Four hoops of 6 mm steel rod stand square on the spine of our display animal and hold its foam skin out. We need a member along the back that ties their tops together, so that they don't lean when somebody presses on the body.

Measured along the spine from its root, and up from its axis, the inside crowns of the hoops are at (100, 150), (205, 132), (320, 120) and (430, 107) mm. The skin rests on the outside of the hoops, so nothing may stand above them. Assume a hand pressing with 100 N midway between two hoops. One per figure, 40 a year.

The skin takes the outside of the hoops, so this runs inside them, close under each crown. A single 5 mm wire in S235 is enough. The hoops are thin enough to twist, so they hold the wire up but hardly clamp it, and it works as one beam over four supports. The worst place for the hand is the 110 mm bay at the end, where only one side is steadied by a neighbouring bay: about 0.2 × 100 N × 110 mm = 2.2 N m, or 180 MPa, three quarters of yield.

The crowns don't lie on a straight line. The wire is bent slightly at the two middle hoops, by about 4 degrees and 1 degree, so that it meets all four without being forced. Its centre runs 2.55 mm under the crowns. Because the wire slopes, that leaves no gap at the first two hoops: as drawn it overlaps them by 0.03 mm, which the wire gives when it is clamped up for welding. Each end runs on 8 mm past its last hoop to give the weld something to hold.

CAD program (CadQuery, mm):

```python
"""Back stringer."""

import cadquery as cq

TORSO_ROOM = [(-390, 81, -17, -48), (-180, 120, 10, -68), (-60, 136, 22, -135), (100, 140, 16, -172), (205, 146, -8, -146), (320, 140, -14, -110), (430, 126, -13, -100)]
WIRE = 5
HOOP_WIRE = 6
HOOPS = TORSO_ROOM[-4:]


def bent_line(points, radius):
    return cq.Wire.makePolygon(points).fillet(radius)


def stringer_path(top):
    """Along the back or the belly, inside the hoops."""
    way = 1 if top else -1
    points = [cq.Vector(along, 0, (upper if top else lower) + way * (outside - HOOP_WIRE - WIRE / 2 - 0.05)) for along, outside, upper, lower in HOOPS]
    return bent_line([points[0] + (points[0] - points[1]).normalized() * 8, *points[1:-1], points[-1] + (points[-1] - points[-2]).normalized() * 8], 2 * WIRE)


path = stringer_path(True)
diameter = WIRE

result = (
    cq.Workplane(cq.Plane(origin=path.startPoint(), normal=path.tangentAt(0)))
    .circle(diameter / 2)
    .sweep(path)
)
```
